In a wind-up toy, a 3 mm wooden pawl swings under a 3 mm wooden gear, on a pivot that a child snaps together from this plug and a split pin; 20,000 are needed a year. From the gear's top face, where the plug enters, its hole is 6.3 mm with a keyway 1.5 mm wide that reaches 4.35 mm from the centre, the pawl's hole is also 6.3 mm, and the pair needs 0.5 mm of end play. The pin comes from below with a 3.4 mm stem and barbs 4.3 mm across that catch 7.4 mm above its head and end at 8.9 mm, the pawl pushes sideways with up to 19 N, and above the gear a disc's edge passes 5.5 mm from the pivot's axis.

The pivot must run smoothly in wood and let a barb snap in, which suits polypropylene, injection-moulded and parted under the head.

A 6 mm sleeve, 6.5 mm long, spans gear and pawl with the end play asked for. Its bore is 3.6 mm, so the barbs squeeze through and open in a 4.8 mm recess that starts 0.8 mm above the gear. The head is 2.5 mm high, so the pin's end stays inside it. At 9.5 mm across it clears the passing disc by 0.75 mm.

The pawl pushes about 1.75 mm below the gear, which bends the sleeve with 19 × 1.75 = 33 N mm. Its section modulus is 18 mm³, so the stress is under 2 MPa.

A rib 1.2 mm wide fits the keyway. It makes the pawl turn on the plug, so the plug doesn't turn in the gear and wear its hole.

CAD program (build123d, mm):

```python
"""Female plug. The pawl's pivot; z = 0 is the underside of its head."""

from build123d import *

THIN = 3
PLAY = 0.25                     # the rib ends this far short of the gear's underside
FLOAT = 0.5                     # end play of gear and pawl on the sleeve
PLUG_HEAD_D, PLUG_HEAD_H = 9.5, 2.5
SLEEVE_D, SLEEVE_L = 6, 2 * THIN + FLOAT
RIB_R, RIB_W = 4.2, 1.2         # keys the plug, so that it doesn't wear its hole in the gear
PLUG_BORE, RECESS_D, RECESS_Z = 3.6, 4.8, 0.8                               # the barbs open in the recess


def outline(*corners):
    """A face through these corners."""
    face = Face(Wire.make_polygon([c[:2] for c in corners]))
    for x, y, radius in (c for c in corners if len(c) == 3):
        face = face.fillet_2d(radius, [face.vertices().sort_by_distance((x, y, 0))[0]])
    return face if face.normal_at().Z > 0 else -face


head, sleeve, bore, recess = PLUG_HEAD_D / 2, SLEEVE_D / 2, PLUG_BORE / 2, RECESS_D / 2
with BuildPart() as plug:
    with BuildSketch(Plane.XZ):
        add(outline((recess + 0.1, PLUG_HEAD_H), (head - 0.1, PLUG_HEAD_H, 1.5), (head, 0), (sleeve, 0, 0.3), (sleeve - 0.1, -SLEEVE_L, 0.3),
                    (bore + 0.3, -SLEEVE_L), (bore, 0.3 - SLEEVE_L), (bore, RECESS_Z), (recess, RECESS_Z, 0.2)))
    revolve(axis=Axis.Z)
    with BuildSketch():
        add(outline((recess, -RIB_W / 2), (RIB_R, -RIB_W / 2, 0.3), (RIB_R, RIB_W / 2, 0.3), (recess, RIB_W / 2)))
    extrude(amount=PLAY - THIN)

result = plug.part
```
